Sparks and grit must not reach the user through the open lower corner of a wheel guard, yet he has to see the cutter. Design the guard piece for that corner.

Datum is the wheel's centre: x away from the user, y up, z outward along the spindle. The wheel is 108 mm across and 3.2 thick. The guard's rim, 59.5 mm in radius from z = −8 to 5, ends at y = −41 on the user's side; your piece carries it on and overlaps it outside. From z = 5 outward the wheel cover has its own rim, 57.5 mm in inner radius and 2 mm thick, which reaches down to y = −44 on that side. Your piece hangs from the wheel cover on two plastic studs, 2.5 mm thick, at (−29.5, −22.5) and (−41, −30), against seats at z = 7. The studs can be melted over. Keep out of x > −10, where the chain passes, and stay above y = −58. 50,000 a year.

Polycarbonate is clear and tough, and moulds in one piece. Every wall is 1.8 mm.

A flat cheek stands in front of the wheel, between z = 5.2 and 7, which leaves 3.6 mm to the wheel's face. It has two 2.65 mm holes for the studs; melting these over saves screws, and the shield then comes off with the cover. The melted heads stand 0.8 mm out toward the wheel and leave 2.8 mm there.

A curved band, 44.3 mm in inner radius about its own centre, runs back from the cheek to z = −8 and carries the rim on. It stays at least 3.7 mm from a new wheel and passes just outside the guard's rim. Where it overlaps the rim it tapers from 12 mm wide to a 3 mm tail. That tail is weak if pulled outward; pushed inward it lands on the rim.

The band leans 1° so that it leaves the mould, and there are no undercuts.

The part in CadQuery (millimetres):

```python
"""Shield."""

from math import radians, tan
import cadquery as cq

GUARD_BACK = -8
SHIELD_AT, SHIELD_R, SHIELD_ARC, SHIELD_T, SHIELD_SEAT = (-13.5, -8.6), 44.3, (196, 250.5), 1.8, 7  # the band's centre, inner radius and ends
CHEEK = [(-31.5, -53.5), (-13, -30), (-29, -16), (-48, -29), (-37, -42), (-45, -50)]
SHIELD_STUDS = [(-29.5, -22.5), (-41, -30)]
STUD_D = 2.5


def shield_gusset():
    """What is cut away where the band tapers to its tail."""
    return (
        cq.Workplane("YZ")
        .workplane(offset=-70)
        .polyline([(0, GUARD_BACK + 3), (-21, GUARD_BACK + 3), (-39, GUARD_BACK + 10), (-45, SHIELD_SEAT + 1), (0, SHIELD_SEAT + 1)])
        .close()
        .extrude(70)
        .edges(cq.selectors.NearestToPointSelector((-35, -39, GUARD_BACK + 10)))
        .fillet(10)
    )


def make_shield():
    """A cheek before the wheel, and a band that carries the guard's rim on. It comes off with the wheel cover."""
    under, lean = SHIELD_SEAT - SHIELD_T, (SHIELD_SEAT - GUARD_BACK) * tan(radians(1))
    band = (
        cq.Workplane("XZ")
        .polyline([(SHIELD_R + lean, GUARD_BACK), (SHIELD_R + lean + SHIELD_T, GUARD_BACK), (SHIELD_R + SHIELD_T, SHIELD_SEAT), (SHIELD_R, SHIELD_SEAT)])
        .close()
        .revolve(SHIELD_ARC[1] - SHIELD_ARC[0], (0, 0, 0), (0, 1, 0))
        .faces(">Z")
        .edges(cq.selectors.RadiusNthSelector(-1))
        .fillet(1.5)
        .rotate((0, 0, 0), (0, 0, 1), SHIELD_ARC[0])
        .translate((*SHIELD_AT, 0))
        .cut(shield_gusset())
    )
    disc = cq.Workplane("XY", origin=(*SHIELD_AT, under)).circle(SHIELD_R + 0.2).extrude(SHIELD_T)
    cheek = (
        cq.Workplane("XY", origin=(0, 0, under))
        .polyline(CHEEK)
        .close()
        .extrude(SHIELD_T)
        .edges("<X or >X or >Y")
        .fillet(3)
        .intersect(disc)
    )
    studs = cq.Workplane("XY", origin=(0, 0, under)).pushPoints(SHIELD_STUDS).circle((STUD_D + 0.15) / 2).extrude(SHIELD_T)
    return band.union(cheek).cut(studs)


result = make_shield()
```
